The housing of a rope winch, 100 a year, on the tail of a jib. It ties the drum's two end plates to the link.

Datum: middle of the drum's axis. x points to the link, y up, z along the drum.
- End plates lie at z = ±88, each with M8 screws at (±115, ±120) and 6 mm dowels at (-50, -139) and (30, 139). The dowels line up the drum's bearings.
- Inside turns a drum 176 mm across its rims. Its rope guide is 188 mm across, with a foot down to y = -112.
- The link's seat is the plane x = 152: M10 screws at y = -95 and -27, z = ±52. The seat reaches up to y = -2; only above that may anything pass the plane.
- The rope leaves toward x at y = 75 with up to 1,550 N. A round insert, 107.7 x 10 mm, closes its port, centred on y = 83.
- An M20 conduit fitting enters on top at x = -40, an M10 lifting eye below at x = -50.

Plates, seat and port must all sit true to one drum axis. One sand casting in A356 gives that, with a simple pattern that 100 a year can pay for.

The body is an eight-sided ring, 300 x 310 mm and 176 long, open at both ends and hollowed by one core. Walls are 10 mm in the middle. The outside tapers 1° from there toward each end, so it leaves the sand; at the ends the walls are 8.5 mm.

Metal is added only where something is fixed. Ribs 24 mm across carry the end screws and dowels. Behind the seat the wall is 22 mm, for the M10 threads. The port is a ring 132 mm across, which ends at x = 167, above the link's seat. It is bored to 108 mm, 22 deep, for the insert. That leaves a shoulder 5 mm thick behind the insert. A bore 26 deep would leave only 1 mm, round nearly two thirds of it, and a sand casting can't hold that. The hole for the insert's M5 set screw is at x = 150, over the middle of the insert's rim.

Ends, seat and port are machined. Three small lugs inside hold the casting meanwhile.

The weak spot is where the port cuts a bolt rib. The ring is cast 18 mm thick and must feed the thicker rib, so chills belong there.

The model, in CadQuery:

```python
"""Hoist body."""

from math import sqrt
import cadquery as cq

PITCH = {3: 0.5, 4: 0.7, 5: 0.8, 6: 1, 8: 1.25, 10: 1.5, 12: 1.75, 16: 2, 20: 2.5}
CLEAR = {3: 3.4, 4: 4.5, 5: 5.5, 6: 6.6, 8: 9, 10: 11, 12: 13.5, 16: 18, 20: 22}
LIGHT = 0.02


def grid(x, y):
    return [(i * x, j * y) for i in (-1, 1) for j in (-1, 1)]


LINK_Z = 2255
ROPE_Z = 2402
SEAT_HOLES = [(y, z) for y in (-52, 52) for z in (-23, 45)]
HOIST_W, HOIST_H, HOIST_CLIP, HOIST_L, HOIST_WALL, HOIST_PAD = 300, 310, 46, 88, 10, 152
HOIST_BOLTS, HOIST_DOWELS, CLAMP_LUGS = grid(115, 120), [(-50, -139), (30, 139)], [(-124, -45), (-124, 45), (114, -45)]
PORT_D, PORT_Y, PORT_END, PORT_CORE, PORT_BORE, PORT_DEPTH, EYE_X, INLET_X = 132, 83, 167, 96, 108, 22, -50, -40
INSERT_T = 10
DRUM_R = 75

SEAT_YZ = [(z + LINK_Z - ROPE_Z + DRUM_R, y) for y, z in SEAT_HOLES]


def octagon(width, height, clip):
    x, y = width / 2, height / 2
    return [(x, clip - y), (x, y - clip), (x - clip, y), (clip - x, y), (-x, y - clip), (-x, clip - y), (clip - x, -y), (x - clip, -y)]


def hoist_outline(inset):
    return octagon(HOIST_W - 2 * inset, HOIST_H - 2 * inset, HOIST_CLIP - inset * (2 - sqrt(2)))


def hoist_room():
    """The section of the core: a thick wall behind the seat, and ribs for bolts and dowels."""
    # drawn 5 small all round, then grown by 5 to round its corners
    floor = cq.Workplane("XY", origin=(0, 0, -HOIST_L))
    seat_wall = floor.center(HOIST_W / 2, -65).rect(40 + 2 * 5, 130 + 2 * 5).extrude(-1, combine=False)
    ribs = (
        cq.Workplane("XY", origin=(0, 0, -HOIST_L))
        .pushPoints(HOIST_BOLTS + HOIST_DOWELS)
        .circle(12 + 5)
        .extrude(-1)
    )
    return (
        cq.Workplane("XY", origin=(0, 0, -HOIST_L))
        .polyline(hoist_outline(HOIST_WALL + 5))
        .close()
        .extrude(-1)
        .cut(seat_wall)
        .cut(ribs)
        .faces(">Z")
        .wires()
        .toPending()
        .offset2D(5, "arc")
    )


def hoist_core():
    """What the core leaves hollow; three lugs stand in it, to clamp the casting by while it is machined."""
    core = cq.Workplane(obj=hoist_room().extrude(2 * HOIST_L, combine=False).val())
    for x, y in CLAMP_LUGS:
        lug = cq.Workplane("XY", origin=(x * 1.1, y, -4)).slot2D(abs(x) / 5 + 22, 22).extrude(8)
        core = core.cut(lug)
    # the roots of the lugs, on the left wall and on the wall behind the seat
    left, right = HOIST_WALL - HOIST_W / 2, HOIST_W / 2 - 20
    roots = cq.selectors.BoxSelector((left - 1, -60, -5), (left + 1, 60, 5), boundingbox=True) + cq.selectors.BoxSelector(
        (right - 1, -60, -5), (right + 1, 60, 5), boundingbox=True
    )
    return core.edges(roots).fillet(3)


def hoist_skin():
    """The casting's outside."""
    corners = hoist_outline(0)
    section = cq.Sketch().polygon(corners + corners[:1]).vertices().fillet(10).reset()
    half = cq.Workplane("XY").placeSketch(section).extrude(HOIST_L, taper=1)
    seat = (
        cq.Workplane("XZ")
        .polyline([(140, -66), (HOIST_PAD, -65), (HOIST_PAD, 65), (140, 66)])
        .close()
        .extrude(107)
    )
    port = cq.Workplane("YZ", origin=(95, PORT_Y, 0)).circle(PORT_D / 2).extrude(PORT_END - 95)
    return half.union(half.mirror("XY")).union(seat).union(port)


# Blind tapped holes, drilled three pitches deeper than the thread, and dowel holes
end_holes = (
    cq.Workplane("XY", origin=(0, 0, HOIST_L))
    .pushPoints(HOIST_BOLTS)
    .circle(8 / 2)
    .extrude(-20)
    .pushPoints(HOIST_BOLTS)
    .circle(round(8 - PITCH[8] + 0.01, 1) / 2)
    .extrude(-(20 + 3 * PITCH[8]))
    .pushPoints(HOIST_DOWELS)
    .circle((6 - LIGHT) / 2)
    .extrude(-12)
)

PORT_SCREW = (PORT_END - PORT_DEPTH + INSERT_T / 2, PORT_Y + PORT_D / 2, 0)

result = (
    hoist_skin()
    .cut(hoist_core())
    .copyWorkplane(cq.Workplane("XY", origin=(0, 0, 4)))
    .pushPoints(CLAMP_LUGS)
    .hole(CLEAR[6], 8)
    .copyWorkplane(cq.Workplane("YZ", origin=(PORT_END, PORT_Y, 0)))
    .pushPoints([(0, 0)])
    .hole(PORT_CORE, 80)
    .copyWorkplane(cq.Workplane("YZ", origin=(PORT_END, PORT_Y, 0)))
    .pushPoints([(0, 0)])
    .hole(PORT_BORE, PORT_DEPTH)
    .cut(end_holes)
    .cut(end_holes.mirror("XY"))
    .copyWorkplane(cq.Workplane("YZ", origin=(HOIST_PAD, 0, 0)))
    .pushPoints(SEAT_YZ)
    .hole(10, 30)
    .copyWorkplane(cq.Workplane("XZ", origin=(EYE_X, -HOIST_H / 2, 0)))
    .pushPoints([(0, 0)])
    .hole(10, 30)
    .copyWorkplane(cq.Workplane("ZX", origin=(INLET_X, HOIST_H / 2, 0)))
    .pushPoints([(0, 0)])
    .hole(20, HOIST_WALL)
    .copyWorkplane(cq.Workplane("ZX", origin=PORT_SCREW))
    .pushPoints([(0, 0)])
    .hole(5, (PORT_D - PORT_BORE) / 2 + 1)
)
```
